This is the core of a horizontal brush that washes the roofs of trucks and buses.

- Nine bought brush segments slide on to it from the ends. Each is 300 mm long with a bore of 121.5 mm, and is held by one M6 screw in its middle. All the screws lie in one line.
- A round plug, 20 mm thick with a 40 mm bore, is welded into each end, flush with it. A shaft is bolted to each plug. The outer faces are 2,700 mm apart.
- The shafts run in bearings about 3.0 m apart.
- The wet brush weighs 82 kg. It turns at 112 rpm in both directions, with up to 110 N m.
- The core is always wet with detergent, and salt gets under the segments.
- Build rate: 150 a year.

The segments' bore sets the outside at 121 mm, so the free choices are the wall and how the screws hold. I take S235 tube with a 4 mm wall, sawn to 2,700 mm and galvanised after the plugs are in. The zinc runs in and out through their bores.

The brush's 800 N over 3.0 m bends the tube with 300 N m. Its modulus is 41,600 mm³, so the stress is 7 MPa, and it sags about 0.5 mm.

A 4 mm wall is thin for an M6 thread that is undone at every brush change. Nine holes of 9 mm, 300 mm apart in one line, therefore take rivet nuts, which are set after galvanising. They are drilled in a jig so that each meets its segment's screw.

The part in CadQuery (millimetres):

```python
"""Roof core."""

import cadquery as cq

RIVET_HOLE = {6: 9, 8: 11}
CORE = {"d": 121, "wall": 4}
ROOF_BAND = 300
ROOF_BANDS = 9
ROOF_HALF = ROOF_BANDS * ROOF_BAND / 2

core = (
    cq.Workplane("XY")
    .circle(CORE["d"] / 2)
    .circle(CORE["d"] / 2 - CORE["wall"])
    .extrude(ROOF_HALF, both=True)
)

rivet_holes = (
    cq.Workplane("XZ", origin=(0, CORE["d"] / 2, 0))
    .pushPoints([(0, ROOF_BAND * (k - ROOF_BANDS // 2)) for k in range(ROOF_BANDS)])
    .circle(RIVET_HOLE[6] / 2)
    .extrude(CORE["d"] / 2)
)

result = core.cut(rivet_holes)
```
